- One of two bearings in the ends of a steel tube that slides up and down a fixed rod, in the wheel suspension of a hospital robot.
- Rod: ground steel, 11.85 mm.
- Tube end: 20 mm outside, bored 16.0 mm and 19 mm deep, with a 0.5 mm chamfer at the mouth. A coil spring of 27 mm inside diameter surrounds the tube.
- Travel 25 mm, in short strokes; greased at assembly.
- Side load up to 300 N while braking.
- At the end of travel a rubber stop, 11 mm bore and at least 18 mm outside, meets the bearing's outer face with up to 450 N, towards the tube.
- Little play is wanted, or the wheel wobbles.
- Yearly need: 480.

Short greased strokes at low speed suit plain bronze, turned and bored from bar in one go.

- Bore: 12.0 mm, so 0.15 mm of clearance on the rod before pressing. The press fit closes it slightly.
- Length: 18 mm in the tube plus a 2 mm flange. Side pressure is 300 / (12 × 19) = 1.3 MPa, which is low for bronze.
- Outside: 16.06 mm, a 0.06 mm press in the 16 mm seat. A 1 mm long taper starts it straight.
- Flange: 19 mm across. It passes the rubber stop's 450 N to the end of the tube, so the press fit needn't hold it. It stays inside the tube's own 20 mm, clear of the spring.

Both ends of the bore have a 0.5 mm chamfer, so the rod enters without scraping.

The model, in CadQuery:

```python
"""Guide bush."""

import cadquery as cq

LEAD = 0.5  # lead-in chamfer
ROD_D = 12
BUSH_D, BUSH_PRESS, BUSH_L, BUSH_FLANGE, BUSH_FLANGE_T = 16, 0.06, 18, 19, 2

bore, seat, flange = ROD_D / 2, (BUSH_D + BUSH_PRESS) / 2, BUSH_FLANGE / 2
bush = (
    cq.Workplane("XZ")
    .polyline([
        (bore + LEAD, -BUSH_L),
        (seat - LEAD, -BUSH_L),
        (seat, 1 - BUSH_L),
        (seat, 0),
        (flange, 0),
        (flange, BUSH_FLANGE_T),
        (bore + LEAD, BUSH_FLANGE_T),
        (bore, BUSH_FLANGE_T - LEAD),
        (bore, LEAD - BUSH_L),
    ])
    .close()
    .revolve(360, (0, 0, 0), (0, 1, 0))
)

result = bush
```
